A rocking arm with two feed wheels hangs between two upright side plates on a slide. This is the plate on the pivot pin's side.

In mm, x runs back from the machine's axis and heights start at the plane that the card lies on. The slide's edge, which the plate stands against, spans heights 3 to 9 and has M2.5 threads at height 6, x −76 and −37. From x −58 to −44 the slide juts out sideways through the plate's position. The slide ends at x −84; ahead of that the plate passes over stacked cards, which stand up to height 8.5. A cross-piece has an M2.5 thread at x −65, height 56. The arm's steel journal, 3.95 across and 3.6 long, sits at x −41, height 33.7.

The slide's bed is fixed, with its top at height 3, and the plate must not drag on it. The machine's roof is at 69. Outward there are 6.5 mm to a wall; the tyres run 1.5 mm inside.

The arm weighs 1.3 N and rocks by 11° in all. Indoors, 30 a year.

With 1.3 N on the pivot, bearing pressure is at most 1.3 / (4 x 3) = 0.11 MPa. A plain 4 mm bore in 3 mm acrylic is enough for a journal that only rocks, so there is no bush. The thin sheet also leaves 3.5 mm to the wall for screw heads.

The plate is laser-cut. A laser holds only about 0.1 mm, and the journal has 0.05 mm of play, so the pivot bore is cut at 3.8 and reamed to 4. Its foot stops at height 3.3, which is 0.3 mm above the bed, so only the slide touches the bed. Ahead of the slide the lower edge steps up to 11, which is 2.5 mm above the stacked cards.

A notch 14.2 mm wide, open at the bottom, fits over the part of the slide that juts out.

Three 2.9 mm holes take M2.5 screws: two into the slide's edge, 39 mm apart, and one into the cross-piece near the top. Their slack lets the plate settle before tightening. The top reaches 67, which leaves 2 mm below the roof.

The model, in OpenSCAD:

```openscad
// Pivot cheek, drawn lying flat: y is the height above the card's plane, and z runs outward from the slide's edge.

$fn = 96;

SHEET = 6;
THIN = 3;
PLAY = 0.2;
TAP_CLEAR = 2.9;
CARD_T = 0.76;
BED_T = 3;
WING_X = [-58, -44];
TYRE_D = 66;
NIP = 0.1;
WHEEL_H = CARD_T + TYRE_D / 2 - NIP;
PIVOT_X = -41;
PIVOT_D = 4;
CHEEK_FOOT = BED_T + 0.3;  // 0.3 above the bed, so that the plate doesn't drag on it
CHEEK_OUTLINE = [[-132, 17], [-126, 11], [-83, 11], [-81, CHEEK_FOOT], [-31, CHEEK_FOOT], [-31, 67], [-47, 67], [-75, 60], [-132, 60]];
CHEEK_SCREWS = [[-76, BED_T + SHEET / 2], [-37, BED_T + SHEET / 2]];
BRIDGE_AT = [-65, 56];
CORNER_R = 5;

function unit(v) = v / norm(v);

// Arc of radius r that rounds corner p, between its neighbours a and b.
function fillet(a, p, b, r) =
    let (
        u = unit(a - p),
        v = unit(b - p),
        half = acos(u * v) / 2,
        centre = p + unit(u + v) * r / sin(half),
        start = p + u * r / tan(half) - centre,
        from = atan2(start.y, start.x),
        turn = sign(cross(-u, v)) * (180 - 2 * half),
        steps = ceil($fn * abs(turn) / 360)
    )
    [for (i = [0:steps]) centre + r * [cos(from + turn * i / steps), sin(from + turn * i / steps)]];

// All corners above the sheet are rounded; those at the foot stay sharp.
function rounded(points, r) =
    let (n = len(points))
    [
        for (i = [0:n - 1])
            let (p = points[i])
            each p.y > BED_T + SHEET
                ? fillet(points[(i + n - 1) % n], p, points[(i + 1) % n], r)
                : [p]
    ];

module circles(points, diameter) {
    for (p = points)
        translate(p)
            circle(d = diameter);
}

module cheek_outline() {
    difference() {
        polygon(rounded(CHEEK_OUTLINE, CORNER_R));
        translate([WING_X[0] - PLAY / 2, 0])
            square([WING_X[1] - WING_X[0] + PLAY, BED_T + SHEET + PLAY / 2]);
        circles(concat(CHEEK_SCREWS, [BRIDGE_AT]), TAP_CLEAR);
    }
}

module cheek() {
    linear_extrude(height = THIN)
        difference() {
            cheek_outline();
            circles([[PIVOT_X, WHEEL_H]], PIVOT_D);
        }
}

cheek();
```
